- Job: stiffen the floor plate of a delivery robot where two castor openings leave a narrow neck, and carry a tray of electronics of under 2 kg.
- Datum: the plate's top face, its mid-plane and the drive axle. The plate is 6.35 mm steel.
- Openings: radius 62 mm, centred 127 mm either side and 151 mm ahead of the axle.
- Two steel posts, 16 mm square, stand 58 mm either side; their rear faces are 176 mm ahead.
- The electronics tray stands on four M4 studs, 58 mm either side, 100 and 160 mm ahead.
- Castor hoods reach 23 mm above the plate within 80 mm of the mid-plane.
- A battery stop begins 74 mm ahead of the axle.
- Indoors, dry. 2,000 a year.

The neck between the openings is only 130 mm wide, so the plate needs a second member above it. I use one strip of 4.76 mm mild steel, laser-cut, bent once and welded to the plate and both posts.

The flat part lies 27.6 mm above the plate, which clears the castor hoods by more than 4 mm. Its front edge meets the posts' rear faces. At the back it turns down to the plate, with its rear face 80 mm ahead of the axle, 6 mm clear of the battery stop. With the posts in front and this leg behind, bending of the neck becomes push and pull in two layers.

It is 160 mm wide, 15 mm past the neck on each side. The inside bend radius is 5 mm and the front corners are rounded to 12 mm. The four M4 threads are cut straight into the sheet: 4.76 mm holds nearly seven turns, enough for a light tray without nuts.

CAD program (build123d, mm):

```python
"""Castor bridge. z = 0 is the ground, 42.35 mm below the plate's top face; the drive axle is at y = 0, and ahead is -y."""

from functools import cache
from build123d import *

BRIDGE_T = 4.76
PLATE = 6.35
FLOOR_Z = 36
BED = FLOOR_Z + PLATE
POST = 16
FRONT_POST = (58, -184)
BRIDGE_W, BRIDGE_BACK, BRIDGE_FRONT, BRIDGE_R = 160, -80, FRONT_POST[1] + POST / 2, 5
CASTOR_H = 70
CARRIER_SCREWS = [(s * 58, y) for y in (-160, -100) for s in (-1, 1)]


def outline(*corners):
    """A face through corners (x, y) or (x, y, radius)."""
    with BuildSketch() as shape:
        with BuildLine():
            Polyline(*[c[:2] for c in corners], close=True)
        make_face()
        for x, y, radius in (c for c in corners if len(c) == 3):
            fillet(shape.vertices().sort_by_distance((x, y, 0))[0], radius)
    face = shape.face()
    return face if face.normal_at().Z > 0 else -face


def bent(points, thick, radius):
    """The section of a bent strip: points run along one face's sharp corners, and the metal lies to their left."""
    points = [Vector(p) for p in points]
    ways = [(b - a).normalized() for a, b in zip(points, points[1:])]
    near, far = [], []
    for k, p in enumerate(points):
        a, b = ways[max(k - 1, 0)], ways[min(k, len(ways) - 1)]
        q = p + Vector(-a.Y - b.Y, a.X + b.X) * (thick / (1 + a.dot(b)))
        radii = [(), ()] if k in (0, len(ways)) else [(radius + thick,), (radius,)][::1 if a.cross(b).Z > 0 else -1]
        near.append((p.X, p.Y, *radii[0]))
        far.append((q.X, q.Y, *radii[1]))
    return outline(*near, *far[::-1])


BRIDGE = [(BRIDGE_FRONT, CASTOR_H), (BRIDGE_BACK - BRIDGE_T, CASTOR_H), (BRIDGE_BACK - BRIDGE_T, BED)]


@cache
def make_castor_bridge():
    """It stiffens the bottom plate between the front castors' openings, and bears the board carrier."""
    with BuildPart() as bridge:
        with BuildSketch(Plane.YZ):
            add(bent(BRIDGE, BRIDGE_T, BRIDGE_R))
        extrude(amount=BRIDGE_W / 2, both=True)
        fillet(bridge.edges().filter_by(Axis.Z).group_by(Axis.Y)[0], 12)
        with Locations(*[(x, y, CASTOR_H) for x, y in CARRIER_SCREWS]):
            Hole(2)
    return bridge.part


result = make_castor_bridge()
```
